This part closes the rear of a servo motor over its encoder, and carries the encoder's cable socket. Measure from the rear bracket's flat face, on the shaft axis, y up.

- Bracket: 80 mm square. M3 threads at (±24, ±24), each with a counterbore 5.5 mm wide and 0.8 deep.
- Between them lies a 2 mm rubber gasket, to be squeezed to 1.5 mm and no further.
- Inside: a 54 mm round board, with parts and wires up to 15 mm high.
- Socket on the top side: seat at y = 39.1, centred at x = −2 and 11.5 mm high. Flange 27 x 11 mm, neck 13.9 x 5.3 mm, O-ring round the neck. Four M2 screws on a 21.2 x 5.2 mm rectangle hold socket and plug, and the plug comes off often.
- Bolts with 10 mm heads pass at (±31.8, ±31.8).
- Height limit 31 mm. IP67 against coolant.
- 100,000 a year.

Glass-filled PBT is moulded in one piece with 2 mm walls and 1.5° of draft, parted at the rim. The ceiling lies 16.5 mm above the bracket, 1.5 clear of the wires, and the cover ends at 18.5 mm.

Squeeze must not depend on how hard someone turns a screw. Four sleeves, 5.3 mm across, pass through the gasket and bottom in the counterbores, which fixes the gap at 1.5 mm. They also locate the cover. The screws stand in pockets inside pillars, so their heads are sunk and their holes are shut off from the encoder.

The socket's seat, window and screw holes all face one way, so a single slide forms them. M2 threads cut in plastic would wear out with a plug that comes off often; the holes are 3 mm wide and 5 deep, for threaded inserts set in hot.

The corner reliefs follow the bolt heads.

The part in build123d (millimetres):

```python
"""Encoder cover. z = 0 is the motor's mounting face, so the rear bracket's flat face lies at z = 78.5."""

import math
from build123d import *

FLANGE = 80
REAR_END = 78.5
LENGTH = 97
RELIEF, RELIEF_R, BODY_EDGE_R = 13.5, 5.5, 1.5  # room for the head of an ISO 4762 M6 bolt
OUTER_DRAFT = 1
M3_HOLE = 3.4
GASKET_GAP = 1.5
COVER_W, COVER_WALL, COVER_DRAFT, COVER_EDGE_R = 79.5, 2, 1.5, 1.2
COVER_SCREW_AT = 24
COVER_SEAT_Z, COVER_POCKET_D, COVER_BOSS_D = 83.5, 6.4, 10
SLEEVE_D = 5.3
SLEEVE_DEPTH = 0.8
INSERT_D = 3
INSERT_HOLE_DEPTH = 5
INSERT_BOSS_D = 6
SOCKET_PLAY = 0.1
SIGNAL_X, SIGNAL_SEAT_Y, SIGNAL_Z, SIGNAL_FLANGE, SIGNAL_WINDOW = -2, 39.1, 90, (27, 11), (14, 5.4, 2)
SIGNAL_NECK = 3
SIGNAL_SCREW_X = 10.6
SIGNAL_SCREW_Y = 2.6
COVER_Z = REAR_END + GASKET_GAP
ON_BASE = (Align.CENTER, Align.CENTER, Align.MIN)


def turned(point, degrees):
    return tuple(Vector(point).rotate(Axis.Z, degrees))[:2]


def lean(depth, degrees):
    return depth * math.tan(math.radians(degrees))


COVER_SCREWS = [turned((COVER_SCREW_AT, COVER_SCREW_AT), 90 * k) for k in range(4)]
SIGNAL_PLUG_SCREWS = [(side * SIGNAL_SCREW_X, side * SIGNAL_SCREW_Y) for side in (-1, 1)]
SIGNAL_SOCKET_SCREWS = [(x, -y) for x, y in SIGNAL_PLUG_SCREWS]
SIGNAL_SEAT = Plane(origin=(SIGNAL_X, SIGNAL_SEAT_Y, SIGNAL_Z), x_dir=(1, 0, 0), z_dir=(0, 1, 0))


def body_outline(z, width=FLANGE, inset=0, edge_r=BODY_EDGE_R):
    """The square of the housing with its four corner reliefs; inset moves every side inward."""
    relief = RELIEF + RELIEF_R
    with BuildSketch(Plane.XY.offset(z)) as outline:
        Rectangle(width - 2 * inset, width - 2 * inset)
        with GridLocations(width - RELIEF + RELIEF_R, width - RELIEF + RELIEF_R, 2, 2):
            RectangleRounded(relief + 2 * inset, relief + 2 * inset, RELIEF_R + inset, mode=Mode.SUBTRACT)
        fillet([v for v in outline.vertices() if max(abs(v.X), abs(v.Y)) > width / 2 - inset - 0.01], edge_r)
    return outline.sketch


def facing_rear(points, z):
    return [Location((x, y, z)) for x, y in points]


def cover_room():
    """The inside of the encoder cover, round its screw pillars and the bosses of its inserts."""
    ceiling = LENGTH - COVER_WALL
    with BuildPart() as room:
        extrude(body_outline(COVER_Z, COVER_W, COVER_WALL, 1), amount=ceiling - COVER_Z, taper=COVER_DRAFT)
        with Locations(*facing_rear(COVER_SCREWS, COVER_Z)):
            Cone(COVER_BOSS_D / 2, COVER_BOSS_D / 2 + lean(ceiling - COVER_Z, OUTER_DRAFT), ceiling - COVER_Z, align=ON_BASE, mode=Mode.SUBTRACT)
        with BuildSketch(Plane.XY.offset(ceiling)):
            with Locations((SIGNAL_X, SIGNAL_SEAT_Y - 1)):
                with GridLocations(2 * SIGNAL_SCREW_X, 0, 2, 1):
                    RectangleRounded(INSERT_BOSS_D, 2 * INSERT_HOLE_DEPTH, 1.5)
        extrude(amount=SIGNAL_Z - SIGNAL_SCREW_Y - INSERT_BOSS_D / 2 - ceiling, taper=OUTER_DRAFT, mode=Mode.SUBTRACT)
    return room.part


def cover_side_core(reach=1):
    """Seat, window and insert holes for the encoder socket: what the mould's slide forms."""
    with BuildPart() as core:
        with BuildSketch(SIGNAL_SEAT):
            RectangleRounded(SIGNAL_FLANGE[0] + 4 * SOCKET_PLAY, SIGNAL_FLANGE[1] + 4 * SOCKET_PLAY, 2)
        extrude(amount=reach, taper=-COVER_DRAFT)
        with BuildSketch(SIGNAL_SEAT):
            RectangleRounded(*SIGNAL_WINDOW)
        extrude(amount=-SIGNAL_NECK)
        with BuildSketch(SIGNAL_SEAT):
            with Locations(*SIGNAL_PLUG_SCREWS, *SIGNAL_SOCKET_SCREWS):
                Circle(INSERT_D / 2)
        extrude(amount=-INSERT_HOLE_DEPTH)
    return core.part


with BuildPart() as cover:
    extrude(body_outline(COVER_Z, COVER_W, edge_r=COVER_WALL), amount=LENGTH - COVER_Z, taper=COVER_DRAFT)
    fillet(cover.edges().group_by(Axis.Z)[-1], COVER_EDGE_R)
    add(cover_room(), mode=Mode.SUBTRACT)
    with Locations(*facing_rear(COVER_SCREWS, REAR_END - SLEEVE_DEPTH)):
        Cylinder(SLEEVE_D / 2, SLEEVE_DEPTH + GASKET_GAP, align=ON_BASE)
    with Locations(*facing_rear(COVER_SCREWS, COVER_SEAT_Z)):
        Cone(COVER_POCKET_D / 2, COVER_POCKET_D / 2 + lean(LENGTH - COVER_SEAT_Z, OUTER_DRAFT), LENGTH - COVER_SEAT_Z, align=ON_BASE, mode=Mode.SUBTRACT)
        Hole(M3_HOLE / 2, COVER_SEAT_Z - REAR_END + SLEEVE_DEPTH)
    add(cover_side_core(), mode=Mode.SUBTRACT)

result = cover.part
```
